Four joints in a pair of pliers should share one pin. Each joint is a stack of four 2.66 mm steel layers: two outer plates with their inner faces 5.52 mm apart, and two layers between them. That makes 10.84 mm over the outside. The holes are 5.5 mm, except that at two of the joints one inner layer is a free ring with a 5.6 mm hole.

At two joints one inner layer pushes sideways on the pin with up to 3,240 N, and the outer plates hold it. At the other two the outer plates have 5.5 mm forks instead of holes. They slide 6.7 mm along the pin's flank at every squeeze, under up to 1,560 N. Everything is greased, must stay free to turn, and may have up to 0.3 mm of end play.

On the underside a loose collar is the second head: 8 mm across, 3 mm thick, with a 4 mm hole countersunk at 90° to 6.4 mm on its outer side. It must never come off. Damp workshop, 4,800 pins a year.

The two ends of this pin want opposite things: a hard flank for the sliding forks and a soft tail that can be riveted. Tempered stainless 420 bar gives both. The pin is turned, then only the shank is induction hardened, to about 52 HRC, and ground.

The shank is 5.47 mm, 0.03 mm free in the 5.5 mm holes. The nearer outer plate takes about two thirds of 3,240 N at 2.76 mm from the pushing layer: 5.9 N m, or 370 MPa in bending.

Its length is 10.94 mm. The collar lands on the shoulder and not on the plates, so riveting leaves 0.10 mm of end play with plates of full thickness. Rolled plates may each be 0.08 mm thinner, which makes it 0.26 mm. A shank of 11.04 mm would leave up to 0.36 mm, 0.06 mm too much. A 0.25 mm chamfer leads it through the layers.

The head is 8 mm across and 3 mm high, with a 0.5 mm round for the hand. The tail is turned to 3.95 mm. Riveted, it fills the collar's hole and countersink and stands 0.4 mm proud. Tempered 420 upsets less readily than 304, so the first heads need checking for splits.

The part in CadQuery (millimetres):

```python
"""Pin. Shoulder on z = 0. With tail_long: the blank, before its tail is riveted."""

import cadquery as cq

SHEET = 2.66  # each layer; the outer plates are as rolled, +0 -0.08
JAW_PLAY = 0.2  # between a jaw's plates and the two layers that they straddle
BORE, PLAY = 5.5, 0.03  # ground holes, and the play of the pins in them
SHANK = BORE - PLAY
LAND = 2 * SHEET + JAW_PLAY  # gap between the outer plates
HEAD, HEAD_HIGH, HEAD_ROUND = 8, 3, 0.5
END_PLAY = 0.1  # with outer plates of full thickness; two thin ones make it 0.26
SHANK_LONG = LAND + 2 * SHEET + END_PLAY
SHANK_BREAK = 0.25  # leads the shank into the layers
TAIL, TAIL_HOLE = 3.95, 4  # riveting swells the tail to the collar's hole
TAIL_SINK, CROWN, CROWN_ROUND = 6.4, 0.4, 0.3  # the riveted head fills the countersink and stands proud of it

tail_long = None

flare, top, end = (TAIL_SINK - TAIL_HOLE) / 2, SHANK_LONG + HEAD_HIGH, -HEAD_HIGH - CROWN
tail = [(0, -tail_long), (TAIL / 2, -tail_long), (TAIL / 2, 0)] if tail_long else [
    (0, end), (TAIL_SINK / 2, end), (TAIL_SINK / 2, -HEAD_HIGH), (TAIL_HOLE / 2, flare - HEAD_HIGH), (TAIL_HOLE / 2, 0)]
pin = (
    cq.Workplane("XZ")
    .polyline([*tail, (SHANK / 2 - SHANK_BREAK, 0), (SHANK / 2, SHANK_BREAK), (SHANK / 2, SHANK_LONG),
               (HEAD / 2, SHANK_LONG), (HEAD / 2, top), (0, top)])
    .close()
    .revolve(360, (0, 0, 0), (0, 1, 0))
    .faces(">Z").edges().fillet(HEAD_ROUND)
)
if not tail_long:
    pin = pin.faces("<Z").edges().fillet(CROWN_ROUND)

result = pin
```
